This body carries a transformer winding parallel to a circuit board, with 85 mm² of winding section, 0.4 mm of solid insulation to the core's round leg, class F and V-0 ratings, and paths for 1 mm leads; 500,000 a year. With x along the winding from its middle and z up from the board, it takes two ferrite halves meeting at x = 0 (round leg up to 9.8 mm, back 30.6 x 9.8 mm, window 22.0 mm across, 21.4 long) and two clips, 33.6 mm between arms, 8.7 wide, each pulling outward with 60 N at x = ±10.45 mm. It holds pins 0.7 mm square (0.95 over corners) from z = −3.4 to 6.6 mm against 10 N, at 5.08 mm pitch: seven at x = 12.7 mm, six at −12.7 mm, none at y = 0, within 39 x 39 mm and 27 mm high.

Thin walls, many small guides and this volume call for one injection moulding. Glass-filled V-0 PBT suits it, in a class F grade.

The 10.1 mm bore clears the leg, and an 11.8 mm tube with 21.7 mm flanges gives 19.4 x 4.95 = 96 mm² between full flanges. The flanges measure 21.1 mm overall, so the ferrite meets first. The tube wall stays above 0.75 mm.

End frames surround the cores' backs with windows 31.1 mm wide. Lugs outside the posts catch the clips; each carries 30 N over a 1.4 x 4.3 mm root, 5 MPa in shear.

Bosses under the rails hold the pins in blind 0.85 mm holes, 3.5 mm deep, whose floors set pin height. Only the wire's corners bite. Slots between the bosses pass the leads, and pegs leave 3.1 mm above the board for wraps.

The mould parts at the tube's axis; slides form the bore and windows. Pin pull needs testing.

The model, in build123d:

```python
"""Body. Here z = 0 is at the pins' tips, 3.4 mm below the board's top, from which the brief measures z."""

from math import radians, tan
from build123d import *

DRAFT = 0.6
SLOPE = tan(radians(DRAFT))
EDGE_R = 0.2
CORNER_R = 0.3
AXIS_Z = 17.5
BORE_D, BORE_DRAFT = 10.1, 0.5  # opens to 10.28 at the mouths, before their chamfers
TUBE_D, TUBE_ROOT_R = 11.8, 0.15
FLANGE_D = 21.7
WINDING_W = 19.4
OVER_FLANGES = 21.1  # 0.3 under the shortest core window
EAR_GAP, EAR_ANGLE, EAR_R = 5.2, 4, 0.6
TONGUE_W, TONGUE_X, TONGUE_Z, TONGUE_R = 1.0, 9.8, 8.2, 0.4
LEAD_R = 0.6  # the lead slots' roof curves down to the rail, which a higher slot would leave under 0.8 thick
LENGTH, WIDTH, FRAME_H = 34.6, 35.0, 13.4
FRAME_X = OVER_FLANGES / 2 - 0.1  # the drafted frame laps the flange's back
CHEEK_X, POST_X = 13.6, 15.2
POST_R, JOINT_W = 0.8, 17.0
WINDOW_W, WINDOW_H = 31.1, 11.5
LAND_W, LAND_GAP, LAND_MOUTH = 1.9, 10.3, 11.1
RIB_Y, RIB_T = 4.0, 0.9
GUSSET_L, GUSSET_H, TAB_L, TAB_H = 2.7, 2.9, 6.6, 2.6
EJECTOR_D, EJECTOR_DEPTH, EJECTOR_X, EJECTOR_Y = 3.2, 0.05, 14.8, 11.9
OVER_POSTS, CLIP_SEAT_H = 33.4, 9.2
OVER_LUGS, LUG_H, LUG_CREST, LUG_L = 34.8, 4.3, 0.5, 1.4
PITCH, ROW_SPACING, PLACES = 5.08, 25.4, 7
PIN_L = 10.0
PIN_HOLE_D = 0.85  # +-0.02, from ground core pins; the wire's four corners bite in and its flats stay clear
PIN_MOUTH_D, PIN_MOUTH_ANGLE = 1.1, 40  # leads the cut wire in
BOSS_W, BOSS_X, BOSS_Z, BOSS_DRAFT = 2.7, 13.9, 6.5, 2
NECK_W, NECK_X, END_NECK_X = 2.3, 15.1, 16.4
STUB_W, STUB_H, STUB_Z = 1.4, 2.0, 6.8
CHEEK_T, HOOK_R = 1.5, 0.7
PEG_D, PEG_X, PEG_Y, PEG_Z, PEG_R = 1.1, 16.6, 16.7, 3.4, 0.1
TOP_Z, RAIL_Z = AXIS_Z + FRAME_H / 2, AXIS_Z - FRAME_H / 2
ROOT_Z = RAIL_Z + EDGE_R  # bosses and necks begin inside the rail
FULL_ROW = [(i - PLACES // 2) * PITCH for i in range(PLACES)]
KEYED_ROW = [y for y in FULL_ROW if y != 0]
PIN_PLACES = [(side * ROW_SPACING / 2, y, 0) for side, row in ((-1, KEYED_ROW[::-1]), (1, FULL_ROW)) for y in row]
END_X, NOSE_X = LENGTH / 2, (OVER_FLANGES + BOSS_W) / 2
ACROSS = Plane((0, 0, AXIS_Z), x_dir=(0, 1, 0), z_dir=(1, 0, 0))
OUTWARD, HANGING = (Align.MIN, Align.CENTER), (Align.CENTER, Align.MAX)


def drafted(plan, z, up=0, down=0, angle=DRAFT, end_r=0):
    """A prism on the plan that is widest at height z and narrows upward and downward, to ends with edges of end_r."""
    with BuildPart(mode=Mode.PRIVATE) as prism:
        if down:
            extrude(plan, down, taper=angle)
            mirror(about=Plane.XY, mode=Mode.REPLACE)
        if up:
            extrude(plan, up, taper=angle)
        if end_r:
            ends = prism.faces().filter_by(Plane.XY).filter_by(lambda face: abs(face.center().Z) > end_r)
            fillet(ends.edges(), end_r)
    return Pos(0, 0, z) * prism.part


def boss():
    """A round-nosed pin boss; its foot is rounded where the lead runs to the pin."""
    with BuildPart(mode=Mode.PRIVATE) as block:
        with BuildSketch(mode=Mode.PRIVATE) as plan:
            Circle(BOSS_W / 2)
            Rectangle(BOSS_X - NOSE_X, BOSS_W, align=OUTWARD)
        add(drafted(plan.sketch, ROOT_Z, down=ROOT_Z - BOSS_Z, angle=BOSS_DRAFT))
        fillet(block.faces().sort_by(Axis.Z)[0].edges().sort_by(Axis.X)[:-1], EDGE_R)
    return block.part


def stub():
    """A round-topped wire guide that stands on z = 0 and narrows toward +x."""
    with BuildPart(mode=Mode.PRIVATE) as guide:
        for x in (BOSS_X, END_X):
            radius = STUB_W / 2 - SLOPE * (x - BOSS_X)
            with BuildSketch(Plane.YZ.offset(x)):
                with Locations((0, STUB_H - STUB_W / 2)):
                    Circle(radius)
                    Rectangle(2 * radius, STUB_H - STUB_W / 2, align=HANGING)
        loft(ruled=True)
        fillet(guide.faces().sort_by(Axis.X)[-1].edges().sort_by(Axis.Z)[1:], EDGE_R)
    return guide.part


def end_frame(row):
    """Top plate, posts and rail at the +x end, with a pin boss at each y of the row."""
    pin_boss, guide = boss(), stub()
    with BuildPart(mode=Mode.PRIVATE) as frame:
        # Outer part, with the ledges and cheeks that guide the clip
        with BuildSketch(mode=Mode.PRIVATE) as outer:
            with Locations(((CHEEK_X + END_X) / 2, 0)):
                Trapezoid(WIDTH, END_X - CHEEK_X, 90 - DRAFT, rotation=-90)
            fillet(outer.vertices().group_by(Axis.X)[-1], CORNER_R)
        add(drafted(outer.sketch, AXIS_Z, FRAME_H / 2, AXIS_Z - BOSS_Z))
        with BuildSketch(Plane.XZ):
            with Locations(((CHEEK_X + END_X) / 2, AXIS_Z)):
                Trapezoid(CLIP_SEAT_H, END_X - CHEEK_X, 90 - DRAFT, rotation=90)
        extrude(amount=WIDTH, both=True, mode=Mode.SUBTRACT)
        tops = frame.faces().filter_by(lambda face: face.normal_at().Z > 0.5)
        fillet([edge for top in tops for edge in top.edges().sort_by(Axis.X)[1:]], EDGE_R)

        # Inner part, with the round-nosed posts; its edges are rounded, but square where it joins the flange
        with BuildSketch(mode=Mode.PRIVATE) as inner:
            with Locations((FRAME_X, 0)):
                Rectangle(POST_X - FRAME_X, OVER_POSTS, align=OUTWARD)
            fillet(inner.vertices().group_by(Axis.X)[-1], POST_R)
            fillet(inner.vertices().group_by(Axis.X)[0], CORNER_R)
        add(drafted(inner.sketch, AXIS_Z, FRAME_H / 2, FRAME_H / 2, end_r=EDGE_R))
        with BuildSketch(mode=Mode.PRIVATE) as joint:
            with Locations((FRAME_X, 0)):
                Rectangle(NOSE_X - FRAME_X, JOINT_W, align=OUTWARD)
        add(drafted(joint.sketch, AXIS_Z, FRAME_H / 2, FRAME_H / 2))

        # Clip lugs: a ramp outward, a square catch inward
        with BuildSketch(mode=Mode.PRIVATE) as lug:
            root, crest = -2 * CORNER_R, (OVER_LUGS - OVER_POSTS) / 2
            with Locations((FRAME_X, OVER_POSTS / 2)):
                Polygon((0, root), (LUG_L, root), (LUG_L, 0), (LUG_CREST, crest), (0, crest), align=None)
        mirror(add(drafted(lug.sketch, AXIS_Z, LUG_H / 2, LUG_H / 2, end_r=EDGE_R)), Plane.XZ)

        # Core window; the lands between its grooves slope to lead the core in
        for x, gap in ((FRAME_X, LAND_GAP), (END_X, LAND_MOUTH)):
            flare = 2 * SLOPE * (x - FRAME_X)
            with BuildSketch(ACROSS.offset(x)):
                RectangleRounded(WINDOW_W + flare, gap, EDGE_R)
                with GridLocations(PITCH, 0, PLACES - 1, 1):
                    Rectangle(PITCH - LAND_W + flare, WINDOW_H + flare)
        loft(ruled=True, mode=Mode.SUBTRACT)

        # Room for the leads under the rail, with a hook inside each cheek
        with BuildSketch(Plane.YZ.offset(CHEEK_X)) as room:
            with Locations((0, RAIL_Z)):
                Rectangle(WIDTH - 2 * CHEEK_T, RAIL_Z - STUB_Z - STUB_H, align=HANGING)
                Rectangle(2 * max(row) - STUB_W, RAIL_Z, align=HANGING)
            fillet(room.vertices(), HOOK_R)
        extrude(amount=END_X - CHEEK_X, taper=-DRAFT, mode=Mode.SUBTRACT)

        # Pin bosses, their necks and the wire-guide stubs
        with Locations([(NOSE_X, y) for y in row]):
            add(pin_boss)
        with BuildSketch(mode=Mode.PRIVATE) as necks:
            for places, end in ((row[1:-1], NECK_X), ((row[0], row[-1]), END_NECK_X)):
                with Locations([(NOSE_X, y) for y in places]):
                    RectangleRounded(end - NOSE_X, NECK_W, CORNER_R, align=OUTWARD)
        add(drafted(necks.sketch, ROOT_Z, down=ROOT_Z - STUB_Z))
        with Locations([(0, y, STUB_Z) for y in row[1:-1]]):
            add(guide)

        # Standoff pegs
        with BuildSketch(mode=Mode.PRIVATE) as pegs:
            with Locations((PEG_X, PEG_Y), (PEG_X, -PEG_Y)):
                Circle(PEG_D / 2)
        add(drafted(pegs.sketch, BOSS_Z, down=BOSS_Z - PEG_Z, angle=BOSS_DRAFT, end_r=PEG_R))

        # Ejector seats
        with Locations((EJECTOR_X, EJECTOR_Y, TOP_Z), (EJECTOR_X, -EJECTOR_Y, TOP_Z)):
            Hole(EJECTOR_D / 2, EJECTOR_DEPTH)
    return frame.part


def flange(row):
    """The flange at the +x end, with a tongue before each boss of the row that it reaches."""
    face, back, rim = WINDING_W / 2, OVER_FLANGES / 2, FLANGE_D / 2
    tongues = [y for y in row if abs(y) <= PITCH]
    with BuildPart(mode=Mode.PRIVATE) as disc:
        # Disc with a gap between its ears, and a foot that is flush with the rail's underside
        with BuildSketch(Plane.YZ.offset(face)) as outline:
            with Locations((0, AXIS_Z)):
                Circle(rim)
            with Locations((0, TOP_Z)):
                Trapezoid(EAR_GAP, AXIS_Z + rim - TOP_Z, 90 + EAR_ANGLE, align=(Align.CENTER, Align.MIN), mode=Mode.SUBTRACT)
            fillet(outline.vertices().group_by(Axis.Y)[-1], EAR_R)
            with Locations((0, RAIL_Z)):
                Rectangle(FLANGE_D, RAIL_Z, align=HANGING, mode=Mode.SUBTRACT)
        extrude(amount=back - face)

        # Draft on the winding face and behind the ears
        with BuildSketch(Plane.XZ):
            with Locations((face, AXIS_Z)):
                Polygon((0, 0), (SLOPE * rim, rim), (-face, rim), (-face, -rim), (SLOPE * rim, -rim), align=None)
            with Locations((back, TOP_Z)):
                Polygon((0, 0), (0, rim), (-SLOPE * rim, rim), align=None)
        extrude(amount=FLANGE_D, both=True, mode=Mode.SUBTRACT)

        # Foot, rim, ears and the gap's floor are rounded, to spare the wire's enamel
        fillet(disc.faces().sort_by(Axis.Z)[0].edges().sort_by(Axis.X)[0], LEAD_R)
        edges = disc.faces().filter_by(lambda side: side.normal_at().X < -0.9).edges()
        fillet([edge for edge in edges if edge.geom_type != GeomType.LINE or edge.length < EAR_GAP], CORNER_R)

        # Tongues, with the lead slots between them
        with BuildSketch(mode=Mode.PRIVATE) as strips:
            with Locations([(TONGUE_X, y) for y in tongues]):
                RectangleRounded(NOSE_X - TONGUE_X, TONGUE_W, TONGUE_R, align=OUTWARD)
        add(drafted(strips.sketch, RAIL_Z + LEAD_R, down=RAIL_Z + LEAD_R - TONGUE_Z, end_r=CORNER_R))
    return disc.part


def half_bore():
    """The room of the core's centre leg, from the middle to the +x mouth, which is chamfered."""
    back = OVER_FLANGES / 2
    mouth = BORE_D / 2 + tan(radians(BORE_DRAFT)) * back
    with BuildPart(mode=Mode.PRIVATE) as bore:
        with BuildSketch(Plane.XY.offset(AXIS_Z)):
            Polygon((0, 0), (END_X, 0), (END_X, mouth + EDGE_R), (back, mouth + EDGE_R),
                    (back - EDGE_R, mouth), (0, BORE_D / 2), align=None)
        revolve(axis=Axis(ACROSS.origin, ACROSS.z_dir))
    return bore.part


def rib(length, height, sloped=False):
    """A drafted rib on the +x top plate, from the flange outward."""
    with BuildPart(mode=Mode.PRIVATE) as blade:
        with BuildSketch(Plane.XY.offset(-CORNER_R)):
            Rectangle(length, RIB_T, align=OUTWARD)
        extrude(amount=height + CORNER_R, taper=DRAFT)
        if sloped:
            split(bisect_by=Plane((length, 0, 0), z_dir=(height, 0, length)), keep=Keep.BOTTOM)
        fillet(blade.faces().filter_by(lambda face: face.normal_at().Z > 0.5).edges().group_by(SortBy.LENGTH)[-1], EDGE_R)
    return Pos(FRAME_X, 0, TOP_Z) * blade.part


gusset, tab = rib(GUSSET_L, GUSSET_H, sloped=True), rib(TAB_L, TAB_H)
with BuildPart() as body:
    # Winding tube, flanges and end frames
    with BuildSketch(ACROSS):
        Circle(TUBE_D / 2)
    extrude(amount=OVER_FLANGES / 2, both=True)
    ends = ((0, FULL_ROW), (180, KEYED_ROW))
    for turn, row in ends:
        add(flange(row), rotation=(0, 0, turn))
    winding_face = body.faces().sort_by(SortBy.AREA)[-1]
    fillet(winding_face.edges().filter_by(GeomType.LINE, reverse=True), TUBE_ROOT_R)
    for turn, row in ends:
        add(end_frame(row), rotation=(0, 0, turn))
        add(half_bore(), rotation=(0, 0, turn), mode=Mode.SUBTRACT)

    # Gussets behind three ears; the ear at pin 1 has a tab across the plate
    for piece, turn, y in ((gusset, 0, RIB_Y), (gusset, 0, -RIB_Y), (gusset, 180, -RIB_Y), (tab, 180, RIB_Y)):
        with Locations((0, y, 0)):
            add(piece, rotation=(0, 0, turn))

    # Blind holes, whose floors stop the pins
    with Locations([Plane((x, y, BOSS_Z), z_dir=(0, 0, -1)) for x, y, _ in PIN_PLACES]):
        CounterSinkHole(PIN_HOLE_D / 2, PIN_MOUTH_D / 2, PIN_L - BOSS_Z, PIN_MOUTH_ANGLE)

result = body.part
```
